The shin of a prosthetic leg is a tube between knee and foot. Heights are given down from the knee axis, for the first wearer; each later leg gets its own length.

- Top: stands against a stop at 169 mm, in a neck of 30.15 mm bore, 40 mm deep; its lower 27 mm are slit and clamped.
- Bottom: stands on a ledge at 361 mm, bonded into a cup of 30.2 mm bore over 36 mm.
- The outside is the clinics' standard 30 mm.
- Two strain gauges, 1 mm thick, are bonded inside, front and back, at 304 to 316 mm. They read the ankle's bending, and their lead runs up inside.
- Loads at each step: 1,200 N along the tube and up to 160 Nm of bending; 50 Nm of twist when turning.
- Low mass. Sweat, rain. About 200 a year.

Outside diameter and ends are given, so material, wall and the way to length are left.

Drawn 7075 tube with a 2 mm wall bends with 160 Nm / 1,155 mm³ = 139 MPa, against 503 at yield. For millions of steps fatigue counts, not yield: sound 7075 bears about 160 MPa to and fro for 500 million cycles, and a step bends the tube mostly one way, which is milder. That leaves room. The twist adds only 50 Nm / 2,310 mm³ = 22 MPa of shear.

The same wall suits the gauges. On the 26 mm bore, where they sit, the bending is 139 x 26 / 30 = 120 MPa, in aluminium a strain of about 0.17%, a strong signal; a steel tube with the same wall would give a third of it. The 26 mm inside leaves room for both gauges and the lead.

The tube is sawn square to 192 mm, the distance between stop and ledge. There are no holes or threads, so any other length comes from the same stock, and nothing weakens the tube where it is clamped. It weighs about 95 g.

Bare, the tube would not stand up to sweat and rain: 7075 pits in salt, and cracks start from the pits. So each tube is anodised inside and out after sawing, 10 µm thick, and sealed, then roughened where the cup and the gauges are bonded. About half of the layer grows outward, which makes the tube 0.01 mm thicker outside; the neck's 30.15 mm and the cup's 30.2 mm have room for that. The wearer's length must be settled before anodising, since a later cut bares the end.

The anodising takes much of the room in fatigue: it costs 7075 up to about a third of its strength there, which leaves 107 MPa to and fro. If the heel bends the tube back a third as far, a step runs from 139 to -46 MPa. That is 93 MPa either side of a mean of 46, and with a tensile strength of 572 MPa it counts as 93 / (1 - 46 / 572) = 101 MPa to and fro. The tube still holds, only just at 500 million cycles and with more to spare at a leg's few million.

CAD program (build123d, mm):

```python
"""Tube. Its lower end, which stands on the ledge 361 mm below the knee axis, is at z = 0; z points up to the knee."""

from build123d import *

SOLE_BELOW_KNEE = 475
LOWER_DOME_Z = 74
TUBE_D, TUBE_WALL, TUBE_INSERTION = 30, 2, 40  # standard 30 mm pylon tube
TUBE_SEAT = 40
FRAME_END = -209
TUBE_TOP = FRAME_END + TUBE_INSERTION
TUBE_LENGTH = TUBE_TOP + SOLE_BELOW_KNEE - LOWER_DOME_Z - TUBE_SEAT
outer = TUBE_D
inner = TUBE_D - 2 * TUBE_WALL
tall = TUBE_LENGTH

# Drawn 7075-T6, sawn to length, then anodised 0.01 thick inside and out and sealed; the layer isn't drawn
with BuildPart() as piece:
    with BuildSketch():
        Circle(outer / 2)
        if inner:
            Circle(inner / 2, mode=Mode.SUBTRACT)
    extrude(amount=tall)

result = piece.part
```
